Each deck of a wire rack for conical tubes needs a rim that carries its grid and ties it to four upright posts. Take the deck's centre as datum, x across and y along. The posts are 3.2 mm steel wire, at y = ±51, with their inner faces at x = ±37.45; the rim may sink up to 0.8 mm into them. Steel grid wires, 1.6 mm thick, end on top of the rim: the outermost are at x = ±28.3 on the short sides and y = ±40.9 on the long sides, with others at y = ±9.9, ±12.7, ±15.5, ±35.3 and ±38.1. Tubes 16.9 mm across pass inside, the outermost centred at x = ±25.4, y = ±50.8. The rack may be 140 mm long. A hand may shove the middle of a long side sideways with 80 N. It sees steam at 121 °C, freezers and wet cleaning. We need 30,000 a year.

The rim has to clear the corner tubes, reach the posts and give every grid wire a straight seat. I bend it from S355 wire, which welds readily to its neighbours, and coat it with epoxy once the rack is welded.

The grid wires pass about half of the shove to the opposite long side. With each side free to turn at the posts, 102 mm apart, 40 N gives 40 x 102 / 4 = 1,020 N mm. In 3.2 mm wire that is 317 MPa, under the 355 MPa yield; on the same basis 2.8 mm wire would see 473 MPa.

The loop is 76.5 x 126.7 mm outside. All corners have a 6 mm centre-line radius, so one bending tool serves. At 8 mm, the grid wires at x = ±28.3 would land partly on the bend.

A butt weld closes the loop at y = -22 in one long side, between grid wires. Its dressed swelling is 3.5 mm across and 3 mm long, and touches no crossing.

The part in OpenSCAD (millimetres):

```openscad
// Frame.

$fn = 96;

heavy = 3.2;  // frames and posts
frame_w = 73.3;
frame_l = 123.5;
corner_r = 6;
seam_y = -22;  // butt weld, in the +x side
upset_d = 3.5;  // the swelling that the dressed butt weld leaves, as a plain collar
upset_l = 3;

// Closed loop of round wire; w, l and r are taken on its centre line
module wire_loop(w, l, r, d) {
    steps = $fn / 4;  // along each corner
    sides = $fn;      // around the wire
    rings = 4 * (steps + 1);
    corners = [[1, 1], [-1, 1], [-1, -1], [1, -1]];

    points = [
        for (i = [0:3], j = [0:steps], k = [0:sides - 1])
            let (
                a = 90 * (i + j / steps),
                t = 360 * k / sides,
                reach = r + d / 2 * cos(t)
            )
            [
                corners[i][0] * (w / 2 - r) + reach * cos(a),
                corners[i][1] * (l / 2 - r) + reach * sin(a),
                d / 2 * sin(t)
            ]
    ];
    faces = [
        for (i = [0:rings - 1], k = [0:sides - 1])
            let (
                this = i * sides,
                next = (i + 1) % rings * sides,
                k2 = (k + 1) % sides
            )
            [this + k, this + k2, next + k2, next + k]
    ];
    polyhedron(points, faces, convexity = 4);
}

union() {
    wire_loop(frame_w, frame_l, corner_r, heavy);
    translate([frame_w / 2, seam_y, 0])
        rotate([90, 0, 0])
            cylinder(d = upset_d, h = upset_l, center = true);
}
```
